This box holds a mill-drill's upright spindle in two 6206 bearings (30×62×16 mm) and ties it to the sliding carriage. In mm from the spindle axis at the box's underside (x right, y back, z up), the bearings fill z 5–21 and 90–106, a 2.5 mm wave spring lies under the upper outer ring, and 81 mm covers, 5 thick, each held by three M4 screws evenly spaced on a 70 mm circle (one at x 0, y 35), end flush at z 0 and 111.5; the carriage meets it at y 94.5 (bolts x ±21, dowels x 0, z 11 and 100.5), the belt cover on top (x ±33, y −32 and 70), a guard at y −43 (x ±15, z 12), its switch below (x/y −16.8/63.3, −39/73.6), the control box at x −43.5 (y/z −15/71, 44/71, 44/100) and a feed bracket at x 43.5 (y −24, z 80 and 103.5). Drilling pushes up with 800 N, milling sideways with 240 N at z −19.5; 3,000 yearly.

Spindle, drive and guard hang on this piece, and the two bearing seats must stay in line. Grey iron is stiff and cheap to cast hollow, and 3,000 a year pay for a pattern. The casting is stress-relieved before machining, so the bores do not wander later.

One cored room, open to the rear, leaves 8 mm side walls. The decks above and below are 23 mm thick, which leaves at least 7 mm of iron above and below the M8 threads in the rear face, and grow to 30 mm round the bearings.

A 56 mm bore runs right through. The lower seat ends on it in a 3 mm shoulder, which takes the drilling thrust: inside the ring's rounded edge, 800 N on 364 mm² is 2.2 MPa. The upper seat is 19 mm deep, for the 16 mm ring, the spring and 0.5 mm of float, so the spring can load both bearings.

With the bearings 85 mm apart, 240 N at the nose puts 240 × 117.5/85 = 332 N on the lower one.

The model, in CadQuery:

```python
"""Spindle box."""

import cadquery as cq

PITCH = {3: 0.5, 4: 0.7, 5: 0.8, 6: 1, 8: 1.25}
TAP_DRILL = {3: 2.5, 4: 3.3, 5: 4.2, 6: 5, 8: 6.8}
DOWEL_D, DOWEL_L = 6, 16  # ISO 2338
DOWEL_TIGHT = DOWEL_D - 0.015
DOWEL_DEPTH = DOWEL_L / 2 + 1
EDGE = 0.5
DRAFT = 1.5
LID_TAP, CARRIAGE_TAP, HOOD_TAP, GUARD_TAP, GUARD_SWITCH_TAP = (4, 9), (8, 17), (6, 13), (5, 7.5), (3, 7)  # size, depth
STAY_TAP = (5, 9)
CONTROL_TAP = (5, 11)
BOX_HALF, BOX_FRONT, BOX_REAR, BOX_H, BOX_CHAMFER = 43.5, -43, 94.5, 111.5, 8
BOX_WALL = 8
BOX_DECK = 23
BOX_BORE = 56
BEARING_DECK, BEARING_DECK_Y = 30, 38  # both decks are thicker round the bearings
GUARD_REAR = 58
GUARD_LEVER_GAP = 2.5
BEARING_D = 62
BEARING_W = 16
BEARING_SEAT_D = BEARING_D + 0.01  # H6: the lower outer ring is clamped by its cover, the upper one slides
BEARING_FLOAT = 0.5
WAVE_H = 2.5
LID_SEAT_D = 81.4
LID_T = 5
LID_PCD = 70
BEARING_DEPTHS = (BEARING_W, BEARING_FLOAT + BEARING_W + WAVE_H)
STAY_Y = -34

HEAD_BOLTS = cq.Workplane("ZX", origin=(0, BOX_REAR, 0)).pushPoints([(z, x) for x in (-21, 21) for z in (11, BOX_H - 11)])
HEAD_DOWELS = cq.Workplane("ZX", origin=(0, BOX_REAR, 0)).pushPoints([(z, 0) for z in (11, BOX_H - 11)])
LID_HOLES = (
    cq.Workplane("YX", origin=(0, 0, LID_T)).polarArray(LID_PCD / 2, 0, 360, 3),
    cq.Workplane("XY", origin=(0, 0, BOX_H - LID_T)).polarArray(LID_PCD / 2, 90, 360, 3),
)
HOOD_SCREWS = cq.Workplane("XY", origin=(0, 0, BOX_H)).pushPoints([(x, y) for x in (-33, 33) for y in (-32, 70)])
STAY_SCREWS = cq.Workplane("YZ", origin=(BOX_HALF, 0, 0)).pushPoints([(STAY_Y + 10, z) for z in (80, 103.5)])
GUARD_SCREWS = cq.Workplane("XZ", origin=(0, BOX_FRONT, 0)).pushPoints([(x, 12) for x in (-15, 15)])
GUARD_SWITCH_HOLES = cq.Workplane("YX", origin=(-14, GUARD_REAR, 0)).pushPoints(
    [(GUARD_LEVER_GAP + 2.8, -2.8), (GUARD_LEVER_GAP + 13.1, -25)]
)
CONTROL_PLATE_SCREWS = cq.Workplane("ZY", origin=(-BOX_HALF, 0, 0)).pushPoints([(71, -15), (71, 44), (100, 44)])


def drill(places, d, depth, drill_d, drill_depth):
    """Blind holes that end in the drill's point."""
    hole = (
        cq.Workplane("XZ")
        .polyline([
            (0, 0),
            (d / 2, 0),
            (d / 2, -depth),
            (drill_d / 2, -depth),
            (drill_d / 2, -drill_depth),
            (0, -drill_depth - 0.3 * drill_d),
        ])
        .close()
        .revolve(360, (0, 0, 0), (0, 1, 0))
        .val()
    )
    return places.eachpoint(lambda place: hole.moved(place), True)


def tap(places, size, depth):
    """Blind tapped holes, drilled two pitches deeper than the thread."""
    return drill(places, size, depth, TAP_DRILL[size], depth + 2 * PITCH[size])


def ream(places, d, depth):
    """Blind reamed holes, drilled a little deeper."""
    return drill(places, d, depth, round(d - 0.2, 1), depth + 1)


def box_room(rear):
    """The right half of the cored room round the spindle, open to the rear."""
    floor = [(BOX_FRONT + BOX_WALL, BEARING_DECK), (BEARING_DECK_Y, BEARING_DECK), (BEARING_DECK_Y + 10, BOX_DECK), (rear, BOX_DECK)]
    ceiling = [(y, BOX_H - z) for y, z in reversed(floor)]
    profile = cq.Sketch().polygon([*floor, *ceiling, floor[0]]).vertices().fillet(7)
    return (
        cq.Workplane("YZ")
        .placeSketch(profile)
        .extrude(BOX_HALF - BOX_WALL, taper=DRAFT)
        .faces(">X")
        .edges()
        .fillet(5)
    )


def spindle_bore():
    """The bore with the bearing and lid seats at both ends."""
    bore, seat, lid = BOX_BORE / 2, BEARING_SEAT_D / 2, LID_SEAT_D / 2
    low, high = LID_T, BOX_H - LID_T
    return (
        cq.Workplane("XZ")
        .polyline([
            (0, 0),
            (lid, 0),
            (lid, low),
            (seat + EDGE, low),
            (seat, low + EDGE),
            (seat, low + BEARING_DEPTHS[0]),
            (bore, low + BEARING_DEPTHS[0]),
            (bore, high - BEARING_DEPTHS[1]),
            (seat, high - BEARING_DEPTHS[1]),
            (seat, high - EDGE),
            (seat + EDGE, high),
            (lid, high),
            (lid, BOX_H),
            (0, BOX_H),
        ])
        .close()
        .revolve(360, (0, 0, 0), (0, 1, 0))
    )


box = (
    cq.Workplane("XY", origin=(0, BOX_FRONT, 0))
    .box(2 * BOX_HALF, BOX_REAR - BOX_FRONT, BOX_H, centered=(True, False, False))
    .edges("|Z and <Y")
    .chamfer(BOX_CHAMFER)
)
room = box_room(BOX_REAR + 10)
box = box.cut(room).cut(room.mirror("YZ")).cut(spindle_bore())
for holes in LID_HOLES:
    box = box.cut(tap(holes, *LID_TAP))

result = (
    box.cut(tap(HEAD_BOLTS, *CARRIAGE_TAP))
    .cut(ream(HEAD_DOWELS, DOWEL_TIGHT, DOWEL_DEPTH))
    .cut(tap(HOOD_SCREWS, *HOOD_TAP))
    .cut(tap(STAY_SCREWS, *STAY_TAP))
    .cut(tap(GUARD_SCREWS, *GUARD_TAP))
    .cut(tap(CONTROL_PLATE_SCREWS, *CONTROL_TAP))
    .cut(tap(GUARD_SWITCH_HOLES, *GUARD_SWITCH_TAP))
)
```
